A stacker's hydraulic power pack has to be held above a steel deck. Datum: the deck's top, under the middle of the pack's bolting face; y points into the pack.

- Bolting face: 120 mm wide, from 210 to 265 mm up, with two M10 threads at x = ±41, 237.5 mm up.
- The pack weighs about 16 kg with oil, centred 60 mm behind that face. Its tank hangs to 20 mm above the deck.
- The deck has M8 threads at (-10, -30) and (30, -30).
- An encoder 58 mm across stands on the deck at (-65, -60).
- Shocks from floor joints: reckon three times the weight.
- The screws are driven from above, with the pack already on its bracket.
- Indoors, oily; 150 a year.

With the tank hanging so low, no key would reach the screws of a foot under the pack. So the foot turns the other way, where a key reaches its screws from above. That makes a simple angle: one blank of 8 mm S235, laser-cut and bent once at a 12 mm inside radius.

Three times the weight is about 470 N, 80 mm from where the bend runs into the foot. On the foot's 74 mm width this gives 38 N·m and about 50 MPa. It needs no gusset.

The upright is 120 mm wide at the top, like the pack's face, and narrows toward the foot. The foot starts at x = -30 and reaches 46 mm out, so its corner passes the encoder with over 8 mm. At full width it would run into it. The holes are plain clearance holes, 11 and 9 mm, which let the pack settle before its pipes are tightened.

The part in CadQuery (millimetres):

```python
"""Pump bracket. Origin on the deck under the middle of the manifold's bolting face."""

import math
import cadquery as cq

SIDES = (-1, 1)  # toward -x and +x from the middle
CLEAR = {3: 3.4, 4: 4.5, 5: 5.5, 6: 6.6, 8: 9, 10: 11, 12: 13.5, 16: 17.5}  # ISO 273 clearance holes
DECK_Z = 305
DECK_T = 15
DECK_TOP = DECK_Z + DECK_T
PUMP_AT, PUMP_Z, MANIFOLD, PUMP_BRACKET_T = (-285, 270), 530, (120, 120, 55), 8
PUMP_FOOT_SCREWS, PUMP_BOLT_U = ((-295, 180), (-255, 180)), 41


def shifted(points, u, v):
    return [(a + u, b + v) for a, b in points]


x, top, reach = MANIFOLD[0] / 2, PUMP_Z + MANIFOLD[2] - DECK_TOP, 46
t = PUMP_BRACKET_T
r = 1.5 * t  # inside radius of the bend
bend = r + t  # outside radius of the bend
left, right = -x + 30, x - 16  # sides of the foot
rise = bend / (top - 70)  # part of the sloping sides that the bend takes up

# upright plate, from the top of the bend
plate = (
    cq.Workplane("XZ")
    .polyline([
        (left - 30 * rise, bend), (right + 16 * rise, bend),
        (x, top - 70), (x, top), (-x, top), (-x, top - 70),
    ])
    .close()
    .extrude(t)
    .pushPoints([(s * PUMP_BOLT_U, top - MANIFOLD[2] / 2) for s in SIDES])
    .circle(CLEAR[10] / 2)
    .cutBlind(t)
)

# foot and bend
c = math.sqrt(0.5)
foot = (
    cq.Workplane("YZ", origin=(left, 0, 0))
    .moveTo(-reach, 0)
    .lineTo(-bend, 0)
    .threePointArc((-bend + bend * c, bend - bend * c), (0, bend))
    .lineTo(-t, bend)
    .threePointArc((-bend + r * c, bend - r * c), (-bend, t))
    .lineTo(-reach, t)
    .close()
    .extrude(right - left)
)
foot_holes = (
    cq.Workplane("XY")
    .pushPoints(shifted(PUMP_FOOT_SCREWS, -PUMP_AT[0], MANIFOLD[1] / 2 - PUMP_AT[1]))
    .circle(CLEAR[8] / 2)
    .extrude(t)
)

result = plate.union(foot.cut(foot_holes))
```
